A rover's controls sit in a sloping pane between side walls 188 mm apart. Heights run up the slope from the toe, in mm: grooves 3.4 wide hold the pane's lower and upper edges, with floors at 13.5 and 99.5.

On the centreline an emergency stop at 79 has a contact block 20 square with 2 mm corners that passes the pane, and a mount held by 2.9 mm screws 43 apart. A rocker switch at 51 fits a 20 hole and has a rib on its upper side, 2 wide, reaching 10.7 from its middle. Its wings snap behind panels of 0.8 to 2.5. At 30.5, a charging socket, 12 across and 11 over two flats, sits 9.5 to one side, and a 12 push button 9.5 to the other.

A hand may slap the stop with 250 N; two props stand 0.1 behind the pane, 15.5 each side of centre, from 66 to 90. Ten are made yearly.

Hands twist and push these fittings, so each one that gets twisted needs a hole that keys it. Laser cutting makes keyed holes at no extra cost, and 3 mm acrylic runs in the 3.4 mm grooves.

The stop's contact block sits in a 20.3 mm square hole, so twisting the button to release it can't turn the block. The switch has a 20 mm hole with a 2.3 mm notch, and the socket a 12.2 mm hole with flats 11.3 mm apart.

The switch's wings accept 2.5 mm at most. I countersink its hole from behind and leave a 2.2 mm land for them to grip.

The pane is 187.4 × 85.2 mm, so it has 0.6 mm across and 0.8 mm up the slope. At the stop, about 4 mm of sheet stands between the square hole and each prop, so the blow goes into the props over a short span. That margin is thin and should be tested.

The model, in CadQuery:

```python
"""Rear panel. Each fitting that a hand twists is keyed: the stop button by its square block, the switch by its rib, the socket by its flats."""

import cadquery as cq

M3_CLEAR = 3.4
SHEET = 6
BODY_W = 200
INNER_W = BODY_W - 2 * SHEET
PANE_T = 3
SILL_V, BROW_V = 16.5, 96.5  # the pane's lower and upper edge in the clear
GROOVE = 3
PANE_PLAY = (0.6, 0.8)  # across, and up the slope
STOP_V, SWITCH_V, CHARGE_V, CHARGE_X = 79, 51, 30.5, 9.5  # in the rear panel, with the start button opposite the charging socket
SWITCH_HOLE = 20
SMALL_HOLE = 12.2
KEY_PLAY = 0.3
POD_SCREW_PITCH = 43
SWITCH_LAND = 2.2  # what a countersink leaves of the panel, for the switch's wings to snap behind
STOP_COLLAR = 20
STOP_CORNER = 2
SWITCH_KEY = (2, 10.7)  # the rib that keeps it from turning: width, radius
CHARGE_FLATS = 11


def make_window():
    return (
        cq.Workplane("XY")
        .box(
            INNER_W - PANE_PLAY[0],
            BROW_V - SILL_V + 2 * GROOVE - PANE_PLAY[1],
            PANE_T,
            centered=(True, False, False),
        )
        .translate((0, SILL_V - GROOVE, 0))
    )


charge_hole = (
    cq.Workplane("XY")
    .circle(SMALL_HOLE / 2)
    .extrude(PANE_T)
    .intersect(cq.Workplane("XY").box(2 * SMALL_HOLE, CHARGE_FLATS + KEY_PLAY, 4 * PANE_T))
    .translate((CHARGE_X, CHARGE_V, 0))
)
stop_hole = (
    cq.Workplane("XY")
    .rect(STOP_COLLAR + KEY_PLAY, STOP_COLLAR + KEY_PLAY)
    .extrude(PANE_T)
    .edges("|Z")
    .fillet(STOP_CORNER)
    .translate((0, STOP_V, 0))
)
switch_key = (
    cq.Workplane("XY")
    .box(SWITCH_KEY[0] + KEY_PLAY, SWITCH_KEY[1] + KEY_PLAY, PANE_T, centered=(True, False, False))
    .translate((0, SWITCH_V, 0))
)

panel = (
    make_window()
    .cut(charge_hole)
    .cut(stop_hole)
    .cut(switch_key)
    .pushPoints([(-CHARGE_X, CHARGE_V)])
    .circle(SMALL_HOLE / 2)
    .cutBlind(PANE_T)
    .pushPoints([(-POD_SCREW_PITCH / 2, STOP_V), (POD_SCREW_PITCH / 2, STOP_V)])
    .circle(M3_CLEAR / 2)
    .cutBlind(PANE_T)
    .faces("<Z")
    .workplane(origin=(0, SWITCH_V, 0))
    .cskHole(SWITCH_HOLE, SWITCH_HOLE + 2 * (PANE_T - SWITCH_LAND), 90)
)

result = panel
```
